Between the pan of an analytical balance and its weighing cell sits a sliding seat that gives way under overload. It runs on a stainless stem 4.95 mm in diameter; heights count from the flange at the stem's foot. A spring, 7.6 mm inside and 9 mm outside, stands on the flange and pushes the seat up with 6.7 N when 15 mm long, against a clip whose underside is at 23 mm. The pan's support has a tapered socket, 10.8 mm across at 16.5 mm height and narrowing by 0.4 mm per millimetre upward, and is lifted off by hand for cleaning. The socket is closed at 25.9 mm height; the stem ends at 25 mm. The pan is 91 mm across.

Pan and full load weigh 4.1 N. Above the spring's force the seat must sink at least 1.5 mm without jamming, even with the load off centre, and return. It should be non-magnetic; 3,000 a year.

Sliding without jamming needs a long bore and a good pairing, so the seat is free-cutting brass on the stainless stem. The bore is 5 mm, 0.05 mm larger than the stem, and 19 mm long, nearly four diameters. Brass is also non-magnetic and turns cleanly.

Dry, that is not enough for a load off centre. The seat jams when the load stands further out than the bore's length over twice the friction: at 0.35, 19 / 0.7 = 27 mm, and the pan's rim is at 45.5 mm. The stem therefore gets a thin film of grease at assembly. At a friction of 0.15 the limit is 63 mm, so the seat slides even with the load at the rim, though there it takes about 24 N to move it.

Outside, the taper falls from 11 mm across at 16 mm height to 8.2 mm at 23 mm, the same slope as the socket, so the support centres itself and lifts straight off. The top face meets the clip.

Below the taper a shoulder at 15 mm height takes the spring. The tail under it is 7 mm across, which guides the spring from inside with 0.3 mm of room all round. It ends 4 mm above the flange, so the tail leaves the 1.5 mm of overload travel free. The stem's end does not: a socket closed at 25.9 mm meets it after 0.9 mm, 0.6 mm too soon, and the overload then goes into the cell. The support's designer is therefore asked to make the socket 0.8 mm deeper, closed at 26.7 mm, which gives 1.7 mm of travel and leaves 0.8 mm of metal between socket and pan. The socket's taper runs on at the same slope, so the seat fits it as it is. Tail and bore are turned in one chucking, the taper in a second.

CAD program (build123d, mm):

```python
"""Pan cone, the sliding seat. The flange at the stem's foot lies at z = 70.5."""

from build123d import *

CONE_BORE = 5  # slides on a stem of 4.95, greased at assembly
CONE_TAIL = (3.5, 74.5)
CONE_SHOULDER = 85.5
CONE = ((5.5, 86.5), (4.1, 93.5))  # r, z


def turned(profile):
    """A closed (r, z) profile revolved about z."""
    with BuildPart() as body:
        with BuildSketch(Plane.XZ):
            with BuildLine():
                Polyline(*profile, close=True)
            make_face()
        revolve()
    return body.part


(tail, low), (wide, _), (_, top) = CONE_TAIL, *CONE

result = turned([(CONE_BORE / 2, low), CONE_TAIL, (tail, CONE_SHOULDER), (wide, CONE_SHOULDER), *CONE, (CONE_BORE / 2, top)])
```
